A porcelain bushing has to be joined, oil-tight and for life, to the 4 mm stainless lid of a capacitor; this part goes between them. With the lid's top as datum, the lid has a 36 mm hole, through which a 19 mm insulated conductor passes. The bushing ends in a ground, metallised spigot of 48 mm diameter whose end is to sit at 6 mm, and it widens to 66 mm at 23 mm. In a short circuit the line conductor above pulls sideways with 600 N, 620 mm over the lid. The capacitor stands in a ventilated outdoor cabinet. Yearly need: 120.

One side of the ring has to weld to stainless sheet and the other has to solder to metallised porcelain. Stainless 304 does both. The ring is turned from bar and painted after welding.

The foot is 72 mm across, with a lip 2 mm high, and its bore matches the lid's 36 mm hole. A floor 6 mm thick sets the spigot's height. Above it a socket of 48.3 mm leaves 0.15 mm a side for solder, over 16 mm of height. The top edge of the socket is chamfered to lead the spigot in. The ring ends at 22 mm, 1 mm below the porcelain's shoulder, so the porcelain seats on the floor alone.

The outside tapers to 56 mm at the top, where the wall below the chamfer is about 4 mm. Even if the whole moment, 600 N × 598 mm = 359 N m, acted at that thin edge, the stress would be 359 000 / 7700 = 47 MPa, far below the steel's yield.

The part in build123d (millimetres):

```python
"""Can collar."""

import math
from build123d import *

EDGE = 0.5
COLLAR_D = 72
COLLAR_TOP_D = 56
COLLAR_H = 22
COLLAR_LIP = 2
COLLAR_FLOOR = 6
COLLAR_BORE = 36
SPIGOT_D = 48
SOLDER_GAP = 0.15


def outline(corners, plane=Plane.XY):
    """A face through corners (u, v) or (u, v, radius)."""
    points, turns = [Vector(c[0], c[1]) for c in corners], []
    for i, (corner, p) in enumerate(zip(corners, points)):
        if len(corner) < 3:
            turns.append((p, p, p))
            continue
        a, b = (points[i - 1] - p).normalized(), (points[(i + 1) % len(points)] - p).normalized()
        half, r = math.acos(a.dot(b)) / 2, corner[2]
        turns.append((p + a * (r / math.tan(half)), p + (a + b).normalized() * (r / math.sin(half) - r), p + b * (r / math.tan(half))))
    with BuildSketch(plane) as sketch:
        with BuildLine():
            for i, (start, middle, end) in enumerate(turns):
                if (turns[i - 1][2] - start).length > 1e-6:
                    Line(turns[i - 1][2], start)
                if start != end:
                    ThreePointArc(start, middle, end)
        make_face()
    return sketch.sketch


def turned(corners, mode=Mode.ADD, at=Location()):
    """Revolves the profile (radius, z) about the z of at."""
    revolve(outline(corners, Plane(at * Plane.XZ.location)), Axis.Z.located(at), mode=mode)


seat = SPIGOT_D / 2 + SOLDER_GAP
with BuildPart() as part:
    turned([(COLLAR_BORE / 2, 0), (COLLAR_D / 2, 0), (COLLAR_D / 2, COLLAR_LIP), (COLLAR_D / 2 - 3, COLLAR_LIP), (COLLAR_TOP_D / 2, COLLAR_H),
            (seat + EDGE, COLLAR_H), (seat, COLLAR_H - EDGE), (seat, COLLAR_FLOOR), (COLLAR_BORE / 2, COLLAR_FLOOR)])

result = part.part
```
